Two of these pieces lock a round motor stator in the bore of its carriage, and release it for repair. Heights are from the stator's axis.

- Pocket: upright, 12 mm across, its axis 27.5 mm beside the stator's. It runs from the carriage top at +32 mm to a floor at −7 mm and opens into the stator bore.
- Stator: 47.9 mm across, horizontal.
- Screw: M5 × 40 on the pocket's axis, head 8.5 × 5 mm, tightened to 2.5 N·m into a thread below the floor.
- Spring: 6.6 mm across, round the screw, seated at −10 mm, 23 mm long when free. It must lift the loosened piece clear of the stator.
- Together the two pieces hold 585 N along the stator.
- Nothing may stand above the carriage top when tightened, and a stuck piece must be removable from above.
- 300 a year, among chips and splashes.

The piece works as a wedge. It is an 11.8 mm cylinder, 24 mm high, with a hollow of the stator's own radius milled in its lower flank. It touches the stator from 4 to 10.3 mm above the axis, where the surface slopes by about 17° from upright.

At 2.5 N·m the screw pulls with 2.5 / (0.2 × 0.005) = 2,500 N. With friction of 0.15, the wedge presses with 2,500 / (0.29 + 0.3) = 4.2 kN. Two pieces, each gripping on two sides, hold 4 × 0.15 × 4.2 = 2.5 kN against the 585 N asked.

The screw head sits in an 8.8 mm cup, so the top stays 4 mm below the carriage's. The cup's upper 6 mm is tapped M10: a larger screw can draw a stuck wedge. Once slack, the spring can raise the foot to 13 mm, clear of the stator.

The contact covers about 44 mm², so 4.2 kN presses it with about 95 MPa, which turned and anodised 6061-T6 bears.

The model, in CadQuery:

```python
"""Clamp cylinder. Its hollow flank wedges against the stator as the screw draws it down.

z runs up from the foot, which lies 4 mm above the stator's axis; the stator is on the -y side.
"""

import cadquery as cq

CLEARANCE = {3: 3.4, 5: 5.5, 6: 6.6}
MOUTH = 0.3  # chamfer on the outer edges
BORE_D = 48  # H7, for the 48 mm stator
CLAMP_Y = 27.5
CLAMP_D, CLAMP_BOTTOM_Z, CLAMP_SEAT, CLAMP_HEIGHT = 11.8, 4, 15, 24  # the screw's head sits in a cup
CLAMP_SCREW = 5
CLAMP_CUP_D, PULLER_THREAD, PULLER_DEPTH = 8.8, 10, 6  # the cup is tapped: an M10 screw, through a washer on the carriage, draws a wedge that sticks
STATOR_D = BORE_D - 0.1

stator = (
    cq.Workplane("YZ", origin=(0, -CLAMP_Y, -CLAMP_BOTTOM_Z))
    .circle(STATOR_D / 2)
    .extrude(CLAMP_D, both=True)
)

clamp = (
    cq.Workplane("XY")
    .circle(CLAMP_D / 2)
    .extrude(CLAMP_HEIGHT)
    .faces("<Z or >Z")
    .edges()
    .chamfer(MOUTH)
    .faces(">Z")
    .workplane()
    .cboreHole(CLEARANCE[CLAMP_SCREW], CLAMP_CUP_D, CLAMP_HEIGHT - CLAMP_SEAT)
    .faces(">Z")
    .workplane()
    .hole(PULLER_THREAD, PULLER_DEPTH)
    .cut(stator)
)

result = clamp
```
